A height radar has to hang level under the moulded plastic tank of a spraying drone, 200 a year. Take the middle of the radar as the datum.

The radar is 94 × 62 × 20 mm, weighs 95 g and has M3 threads, 6 mm deep, in its top at (±24, ±20). It has no ears. The tank offers M4 inserts at (±38, ±37) in a flat pad, with 8 mm spacers below them. As the moulding shrinks more or less, all four inserts move together toward or away from the middle, by up to 1 mm. The pad's recess leaves 58 mm to either side, 50 mm toward the rear and 70 mm toward the front.

What we want is a part that joins the two patterns and keeps the radar centred whatever the tank does. It gets wet with pesticide.

The two screw patterns don't match and the radar has no ears, so a flat adapter goes between them. At 95 g even a landing at 5 g loads it with only some 5 N, and 2 mm of G10 laminate is ample. It doesn't corrode and is routed in one pass.

The tank's screws go through four slots, 4.5 mm wide with 2 mm of travel, that all point at the plate's middle. When the inserts move in or out together, each screw slides along its slot, while the slots' sides keep the plate centred. Plain oversize holes would let it shift and turn.

The radar's own four holes are plain 3.4 mm. Its screws go in from above, and their heads lie in the gap that the spacers leave. The plate measures 102 × 86 mm: it reaches far enough past the radar's long sides for the M4 heads to pass beside the case, and stays inside the recess.

The model, in CadQuery:

```python
"""Radar plate."""

import math
import cadquery as cq

RADAR_SIZE = (94, 62, 20)
RADAR_POSTS = (38, 37)
RADAR_SCREW = (24, 20)
SLOT_WIDTH = 4.5
RADAR_TRAVEL = 2


def quad(x, y, about=0):
    """Four points, mirrored about x = 0 and y = about."""
    return [(sx * x, about + sy * y) for sx in (1, -1) for sy in (1, -1)]


RADAR_SCREWS = quad(*RADAR_SCREW)


def radial_slots(posts, travel, width=SLOT_WIDTH):
    """Four slots that point at their pattern's middle: they keep a piece centred on the tank's inserts, however far these have shrunk together."""
    slots = cq.Workplane("XY")
    for x, y in quad(*posts):
        slots = slots.moveTo(x, y).slot2D(travel + width, width, math.degrees(math.atan2(y, x)))
    return slots


piece = (
    cq.Workplane("XY")
    .box(RADAR_SIZE[0] + 8, RADAR_SIZE[1] + 24, 2, centered=(True, True, False))
    .edges("|Z")
    .fillet(6)
    .cut(radial_slots(RADAR_POSTS, RADAR_TRAVEL).extrude(2))
    .faces(">Z")
    .workplane(origin=(0, 0, 2))
    .pushPoints(RADAR_SCREWS)
    .hole(3.4)
)

result = piece
```
